The fixed foot of a six-axis robot arm: it joins the first joint to a steel table and takes in the arm's one cable. 300 a year.

- Datum: the table's surface and the joint's vertical axis.
- Table: a machined strip 260 mm wide; eight M10 threads on a 234 mm circle, 10° either side of each diagonal; two 8 mm pins, one round and one relieved toward the other, on the same circle at 0° and 180°, standing 9 mm proud.
- Joint: a ring 190 mm across, its underside at 204.3 mm, with twelve radial M6 threads at 213.8 mm and a 3 mm pin hole below, 91.5 mm from the axis. The turning housing above is 206 mm across and starts at 226.3 mm. Between them the seal's ring, bonded on the joint's ring, starts at 223.5 mm. A rubber band 1.2 mm thick covers the radial screws.
- Cable socket: facing sideways, 124 mm from the axis and 48 mm up; four M3 on a 36 mm square, body 24 mm across and 26 mm deep. An M4 earth screw sits inside.
- Loads: 1,100 N m overturning, 880 N m about the axis.
- Splash and dust to IP54.

A hollow barrel carries overturning best and leaves room for the wires. With a 6 mm wall at about 106 mm radius, 1,100 N m gives only some 6 MPa. Barrel, flared foot and socket boss make one A356 sand casting on one core, which a 144 mm opening in the foot supports. The barrel has 1.1° of draft.

The foot is 256 mm across and 18 mm thick. Each bolt sees about 4×1,100/(8×0.234) = 2.4 kN. Four pockets, 72 mm wide, cut the flare back so that each pair of bolt heads sits flat and a key reaches it. Bare metal faces alone don't assure IP54 round the foot's opening, so the foot goes down on a thin bead of silicone sealant. It is a neutral-cure one, for the acetic kind gives off acid that attacks bare steel and copper. The bead is laid on a 190 mm circle, inside the bolts but outside the earth screw's thread, which runs right through the foot 80 mm from the axis. The bolts are tightened while it is wet, so that it spreads and the metal faces still bear. Whoever lifts the arm off must clean both faces and lay a new bead.

At the top, a bore of 190 mm takes the joint's ring on an 8 mm shoulder, which also holds the 3 mm pin. Twelve countersunk holes pass the radial screws, and a shallow recess outside takes a band that covers them. The rim stops 3 mm short of the turning housing.

The socket's face is milled flat on its boss. Powder coat protects the cast skin. Machined faces, bores and threads stay bare, and so do the seats of the earth screw and of the eight bolt heads, where the coat would creep and slacken the bolts.

The model, in FreeCAD:

```python
"""Base."""

import math
import FreeCAD as App
import Part
from FreeCAD import Vector

SHOULDER_HEIGHT = 344.3
SEAM = 3  # between a joint's housing and the link that it drives
BAND = 1.2
DOWEL = 3
DOWEL_LONG = 8


def drive(**given):
    """One size of joint. Its stations are measured from the seam toward the cap."""
    j = dict(given)
    j["rim_z"] = -(SEAM + j["deep"]) / 2
    j["dowel_r"] = j["sensor_d"] / 2 - 3.5
    return j


SIZE_45 = drive(r=103, sensor_d=190, deep=22, rim_n=12, rim_m=6)
HOUSING = {1: dict(neck_z=118)}
STOCK, PRINT = 2.5, 30  # on machined faces of castings; length of a core's print
BASE_HIGH = SHOULDER_HEIGHT - HOUSING[1]["neck_z"]
FOOT_R, FOOT, FOOT_BORE, FLARE, POCKET, BASE_WALL = 128, 18, 144, 100, 72, 6
FOOT_CIRCLE, FOOT_BOLTS, FOOT_DOWELS = 234, [a + b for a in (45, 135, 225, 315) for b in (-10, 10)], (0, 180)
INLET_R = 124
INLET_Z = 48
INLET_SCREWS = 36
INLET_HOLE = 25
EARTH_R = 80  # its thread runs through the foot, so it stays inside the bead of sealant on the table
UP = Vector(0, 0, 1)
FLIP = App.Rotation(Vector(1, 0, 0), 180)
PITCH = {2.5: 0.45, 3: 0.5, 4: 0.7, 5: 0.8, 6: 1, 8: 1.25, 10: 1.5, 12: 1.75}
CLEAR = {2.5: 2.9, 3: 3.4, 4: 4.5, 5: 5.5, 6: 6.6, 8: 9, 10: 11, 12: 13.5}


def pos(x, y, z):
    return App.Placement(Vector(x, y, z), App.Rotation())


def frame(origin, x, z):
    return App.Placement(origin, App.Rotation(x, z.cross(x), z, "ZXY"))


def polar(r, angle, z=0):
    return Vector(r * math.cos(math.radians(angle)), r * math.sin(math.radians(angle)), z)


def spaced(n):
    """n angles at even steps, half a step off the x axis."""
    return [(k + 0.5) * 360 / n for k in range(n)]


def circle_of(d, angles):
    """Places on a bolt circle, whose z points out of the face."""
    return [App.Placement(polar(d / 2, a), FLIP) for a in angles]


def round_about(r, angles, z):
    """Places on a cylinder, whose z points outward."""
    return [frame(polar(r, a, z), UP, polar(1, a)) for a in angles]


def broken(corners):
    """An outline of (r, z); a third number chamfers that corner."""
    points = []
    for k, (r, z, *size) in enumerate(corners):
        for other in (corners[k - 1], corners[(k + 1) % len(corners)]) if size else ():
            share = size[0] / math.dist((r, z), other[:2])
            points.append((r + (other[0] - r) * share, z + (other[1] - z) * share))
        points += [] if size else [(r, z)]
    return points


def section(corners):
    """The half section of a round piece."""
    points = [Vector(r, 0, z) for r, z in broken(corners)]
    return Part.Face(Part.makePolygon(points + points[:1]))


def turned(corners):
    return section(corners).revolve(Vector(0, 0, 0), UP, 360)


def ring(inner, outer, low, high):
    """The outline of a plain ring, by its diameters."""
    return [(inner / 2, low), (outer / 2, low), (outer / 2, high), (inner / 2, high)]


def rectangle(length, width, z):
    x, y = length / 2, width / 2
    return Part.makePolygon([Vector(-x, -y, z), Vector(x, -y, z), Vector(x, y, z), Vector(-x, y, z), Vector(-x, -y, z)])


def rounded_rectangle(length, width, r, z):
    x, y = length / 2 - r, width / 2 - r
    centres = [(x, y), (-x, y), (-x, -y), (x, -y)]
    arcs = [Part.makeCircle(r, Vector(cx, cy, z), UP, 90 * k, 90 * k + 90) for k, (cx, cy) in enumerate(centres)]
    edges = []
    for arc, following in zip(arcs, arcs[1:] + arcs[:1]):
        edges += [arc, Part.makeLine(arc.valueAt(arc.LastParameter), following.valueAt(following.FirstParameter))]
    return Part.Wire(edges)


def drilled(places, d, depth, thread=None, sink=0, through=True):
    return dict(places=places, d=d, depth=depth, thread=thread, sink=sink, through=through)


def tapped(places, m, depth, through=False):
    pitch = PITCH[m]
    return drilled(places, round((m - pitch) * 20) / 20, depth + (0 if through else 2 * pitch), thread=(m, pitch, depth), through=through)


def reamed(places, d, depth):
    return drilled(places, d, depth)


def holes(sets):
    """The solids that sets of holes take away."""
    tools = []
    for h in sets:
        r, depth, thread, sink, above = h["d"] / 2, h["depth"], h["thread"], h["sink"], 0.5
        if thread and h["through"]:
            side = [(thread[0] / 2, -depth), (thread[0] / 2, above)]
        elif thread:
            wide, deep = thread[0], thread[2]
            side = [(r, -depth), (r, -deep), (wide / 2, -deep), (wide / 2, above)]
        elif sink:
            side = [(r, -depth), (r, r - sink / 2), (sink / 2 + above, above)]
        else:
            side = [(r, -depth), (r, above)]
        tool = turned([(0, above), (0, -depth), *side])
        tools += [tool.transformed(place.toMatrix()) for place in h["places"]]
    return tools


def socket_cuts(j):
    """The bore that takes the joint's ring, and the band's recess outside it."""
    r, deep = j["sensor_d"] / 2, j["deep"]
    return [turned([(0, -deep), (r, -deep), (r, -SEAM - 0.6), (r + 1.6, 1 - SEAM), (0, 1 - SEAM)]),
            turned(ring(2 * (j["r"] - BAND), 2 * j["r"] + 8, -deep, 0))]


def socket_core(j, inward):
    """The cast passage under the bore for the joint's ring, with the core's print."""
    r, deep = j["sensor_d"] / 2, j["deep"]
    return turned([(0, -inward), (r - 8, -inward), (r - 8, STOCK - deep - 0.5), (r - STOCK, STOCK - deep + 1), (r - STOCK, PRINT), (0, PRINT + 3)])


def rim_screws(j):
    return round_about(j["r"] - BAND - 0.3, spaced(j["rim_n"]), j["rim_z"])


def socket_holes(j, at):
    return [reamed([at * pos(j["dowel_r"], 0, -j["deep"])], DOWEL, DOWEL_LONG / 2),
            drilled([at * p * pos(0, 0, 0.3) for p in rim_screws(j)], CLEAR[j["rim_m"]], j["r"] - j["sensor_d"] / 2, sink=2.24 * j["rim_m"] + 0.6)]


def base_radius(z):
    """The base's barrel has a degree of draft"""
    return SIZE_45["r"] + (BASE_HIGH - SIZE_45["deep"] - z) * math.tan(math.radians(1.1))


INLET = frame(Vector(0, -INLET_R, INLET_Z), Vector(1, 0, 0), Vector(0, -1, 0))


def base_outside():
    """The base's barrel with its flared foot, four bolt pockets and the socket's boss."""
    top = BASE_HIGH - SEAM
    foot = turned([(0, 0), (FOOT_R, 0), (FOOT_R - 0.5, FOOT + 2), (base_radius(FLARE) - 1, FLARE + 4), (0, FLARE + 4)])

    grow = 2 * FLARE * math.tan(math.radians(3))
    pocket = Part.makeLoft([rectangle(70, POCKET, FOOT), rectangle(70 + grow, POCKET + grow, FOOT + FLARE)], True, True)
    pocket = pocket.translated(Vector(FOOT_R, 0, 0))
    foot = foot.cut([pocket.rotated(Vector(0, 0, 0), UP, a) for a in (45, 135, 225, 315)])

    barrel = turned([(0, 1), (base_radius(1), 1), (base_radius(top), top), (0, top)])

    length, width, corner, low = INLET_SCREWS + 22, 40, 8, FOOT - 4
    high = INLET_Z + INLET_SCREWS / 2 + 12 - FOOT
    draft = high * math.tan(math.radians(1.2))
    boss = Part.makeLoft([rounded_rectangle(length, width, corner, low),
                          rounded_rectangle(length - 2 * draft, width - 2 * draft, corner - draft, low + high)], True, True)
    boss = boss.translated(Vector(0, 20 - INLET_R - STOCK, 0))
    return foot.fuse(barrel).fuse(boss).removeSplitter()


def base_room():
    shelf = BASE_HIGH - SIZE_45["deep"] - 7
    inner = lambda z: base_radius(z) - BASE_WALL
    hollow = turned([(0, -PRINT), (FOOT_BORE / 2 - 2, -PRINT), (FOOT_BORE / 2, 10), (inner(10), 10, 4), (inner(shelf - 10), shelf - 10), (SIZE_45["sensor_d"] / 2 - 12, shelf + 3), (0, shelf + 3)])
    core = socket_core(SIZE_45, SIZE_45["deep"] + 20).translated(Vector(0, 0, BASE_HIGH))
    return hollow.fuse(core).removeSplitter()


def inlet_screws():
    return [INLET * pos(x * INLET_SCREWS / 2, y * INLET_SCREWS / 2, 0) for x in (-1, 1) for y in (-1, 1)]


def base_holes():
    return [drilled(circle_of(FOOT_CIRCLE, FOOT_BOLTS), CLEAR[10], FOOT + 0.5), reamed(circle_of(FOOT_CIRCLE, FOOT_DOWELS), 8, 11),
            tapped(circle_of(2 * EARTH_R, (225,)), 4, 10.5, through=True), *socket_holes(SIZE_45, pos(0, 0, BASE_HIGH)),
            drilled([INLET], INLET_HOLE, 27), tapped(inlet_screws(), 3, 8)]


outside, room = base_outside(), base_room()
base = outside.cut(room)
for cut in socket_cuts(SIZE_45):
    base = base.cut(cut.translated(Vector(0, 0, BASE_HIGH)))
base = base.cut(Part.makeBox(90, 10, 2 * INLET_Z + 10, Vector(-45, -INLET_R - 10, -5)))  # the socket's milled face
base = base.cut(holes(base_holes()))

result = base.removeSplitter()
Part.show(result)
```
